A glass lifter tilts on two short steel pins. Each turns in a plain bearing pressed into the tilting part; design that bearing.

- Pin: 29.9 mm, hard and smooth. It ends 32 mm inside the boss, measured from the boss's outer face, and feeds grease 16 mm inside it.
- Boss: bore 36 mm, outside 52 mm.
- The fixed frame's face stands 4 mm from the boss's face. The bearing also keeps these two apart and should leave about 0.5 mm of end play.
- Load: 11 kN at rated torque, 18 kN in the proof test, across the axis.
- Motion: 110 degrees to and fro, at 5.5 degrees/s.
- Building-site dust; greased by hand.
- Yearly need: 120.

Slow swinging under high load, with grease and dust, calls for bronze on steel. The bush is turned from phosphor bronze tube.

It fills the room that the pin gives it: 32 mm of body inside the boss, plus a flange. Less its chamfers it bears on 34.5 mm, so the rated pressure is 11,000 / (30 x 34.5) = 10.6 N/mm², and 17.4 in the proof test.

The 3.5 mm flange takes the side thrust and leaves 0.5 of the 4 mm gap as play. At 48 mm across, it stays inside the boss's 52.

The body is 36.05 mm for a press fit, with a 1 mm taper at its end to start it straight. The bore is made 30 mm, 0.1 over the pin. Pressing closes it by about half of that, and the rest is running play.

The model, in FreeCAD:

```python
"""Pivot bush."""

import FreeCAD as App
import Part
from FreeCAD import Vector

PIVOT_D = 30


class Bush:
    def __init__(self, bore, od, length, flange, lip):
        self.bore = bore
        self.od = od
        self.length = length
        self.flange = flange
        self.lip = lip


PIVOT_BUSH = Bush(PIVOT_D, 36, 32, 48, 3.5)
BUSH_PRESS = 0.05


def spin(profile):
    """Revolves (radius, height) points about z."""
    points = [Vector(r, 0, z) for r, z in profile]
    face = Part.Face(Part.makePolygon(points + points[:1]))
    return face.revolve(Vector(0, 0, 0), Vector(0, 0, 1), 360)


def bush_profile(bush):
    """The flange stands on z = 0, the pressed body runs down from it."""
    b, r, f = bush.bore / 2, (bush.od + BUSH_PRESS) / 2, bush.flange / 2
    return [(b + 0.5, -bush.length), (r - 0.5, -bush.length), (r, 1 - bush.length), (r, 0), (f, 0), (f, bush.lip), (b + 0.5, bush.lip), (b, bush.lip - 0.5),
            (b, 0.5 - bush.length)]


result = spin(bush_profile(PIVOT_BUSH))
Part.show(result)
```
